Parts of up to 1 kg lie in tray cells, and a vacuum gripper lifts them out straight upwards. The gripper itself can't enter the cells, so this suction cup has to do the reaching.

- Cells are 25 mm deep and 32 mm across.
- The cup is pushed onto a plain barb 13.1 mm in diameter and 22.5 mm long, standing down from the gripper's flat face.
- Vacuum of 80 kPa arrives through the barb.
- Safety factor: 2.
- Parts vary in height by up to 7 mm. The gripper's face must stay above the tray even when the cup is fully pressed down.
- At most 50 mm from gripper face to work.
- Yearly need: 20,000.

Reach comes first. I make the cup 38 mm high and expect the bellows to close by 9 mm, so the gripper's face stays 29 mm above the part, outside a 25 mm cell. Most of the height is neck. Its bore is 22.5 mm long, the full length of the barb. At 10.5 mm it is stretched by a quarter and has a wall of 2.75 mm round it.

For 1 kg with a factor of 2, 19.6 N is needed, or 245 mm² at 80 kPa. With 0.72 of the lip's diameter still sealed, that is 24.5 mm, and I choose 26.

The fold is smaller than the lip, at 22.5 mm. It has almost 5 mm on each side in the cell, room to spread as it closes. The 16 mm neck can't pass the 13 mm waist.

Soft TPE is injection moulded from the neck end, so the lip has no gate mark. Stroke and grip are to be tested.

CAD program (CadQuery, mm):

```python
"""Cup 26."""

import math
import cadquery as cq


class Cup:
    """Sizes of one cup: diameters, and heights above the lip plane."""

    lip = 26
    fold = 22.5
    fold_z = 12.5
    neck = 16
    shoulder_z = 16.5  # where the blend from the upper cone ends and the neck begins
    height = 38
    edge = 0.6  # radius round the top of the neck
    bore = 10.5
    neck_length = 22.5  # from the top down to the roof of the bellows
    roof = 12.5  # flat round the bore
    waist = 13  # inside
    waist_z = 7
    wall = 1.2  # returning wall
    cone_wall = 1.3  # upper cone at the fold
    bend = 0.6  # inside radius of fold and waist, and half that of the shoulder
    rim = 0.9  # height of the lip's edge
    land = 1  # flat on which the lip stands


LEAD_IN = 0.3  # chamfer at the mouth of a push-on bore


def tangent(a, b):
    """Ends of the straight wall between two bends (r, z, radius); the radius is negative where the outline turns right."""
    slope = math.atan2(b[1] - a[1], b[0] - a[0]) - math.asin((b[2] - a[2]) / math.dist(a[:2], b[:2]))
    return [(r + radius * math.sin(slope), z - radius * math.cos(slope)) for r, z, radius in (a, b)]


def half_section(*bends):
    """A half section in the XZ plane: straight walls that run round bends (r, z, radius); radius 0 is a corner.

    The first and last bends are corners on the axis.
    """
    walls = [tangent(a, b) for a, b in zip(bends, bends[1:])]
    section = cq.Workplane("XZ").moveTo(*walls[0][0]).lineTo(*walls[0][1])
    for bend, (start, end) in zip(bends[1:], walls[1:]):
        if bend[2]:
            section = section.tangentArcPoint(start, relative=False)
        section = section.lineTo(*end)
    return section.close()


def outer_bends(cup):
    """Waist, fold and shoulder as the outside has them."""
    outer = cup.bend + cup.wall
    waist = (cup.waist / 2 + outer, cup.waist_z, -cup.bend)
    fold = (cup.fold / 2 - outer, cup.fold_z, outer)
    shoulder = (cup.neck / 2 + 2 * cup.bend, cup.shoulder_z, -2 * cup.bend)
    return waist, fold, shoulder


def outside_section(cup):
    """Lip, waist, fold, upper cone and neck, solid to the axis."""
    top_edge = (cup.neck / 2 - cup.edge, cup.height - cup.edge, cup.edge)
    return half_section((0, 0, 0), (cup.lip / 2, 0, 0), (cup.lip / 2, cup.rim, 0), *outer_bends(cup), top_edge, (0, cup.height, 0))


def room_section(cup):
    """The room inside the bellows, from the lip up to the roof."""
    waist, fold, shoulder = outer_bends(cup)
    returning, cone = [(cq.Vector(*end) - cq.Vector(*start)).normalized()
                       for start, end in (tangent(waist, fold), tangent(fold, shoulder))]
    crease = cq.Vector(*fold[:2]) - returning * ((cup.cone_wall - cup.wall) / returning.cross(cone).z)
    roof_z = cup.height - cup.neck_length
    return half_section((0, 0, 0), (cup.lip / 2 - cup.land, 0, 0), (*waist[:2], -cup.bend - cup.wall),
                        (crease.x, crease.y, cup.bend), (cup.roof / 2, roof_z, 0), (0, roof_z, 0))


def bellows(cup):
    """The hollow body of a cup."""
    room = room_section(cup).revolve(360, (0, 0), (0, 1))
    return outside_section(cup).revolve(360, (0, 0), (0, 1)).cut(room)


def mouth(cup):
    """Diameter of the lead-in at the top of a push-on bore."""
    return cup.bore + 2 * min(LEAD_IN, cup.bore / 10)


cup = Cup

result = (
    bellows(cup)
    .faces(">Z")
    .workplane(origin=(0, 0, cup.height))
    .cskHole(cup.bore, mouth(cup), 90)
)
```
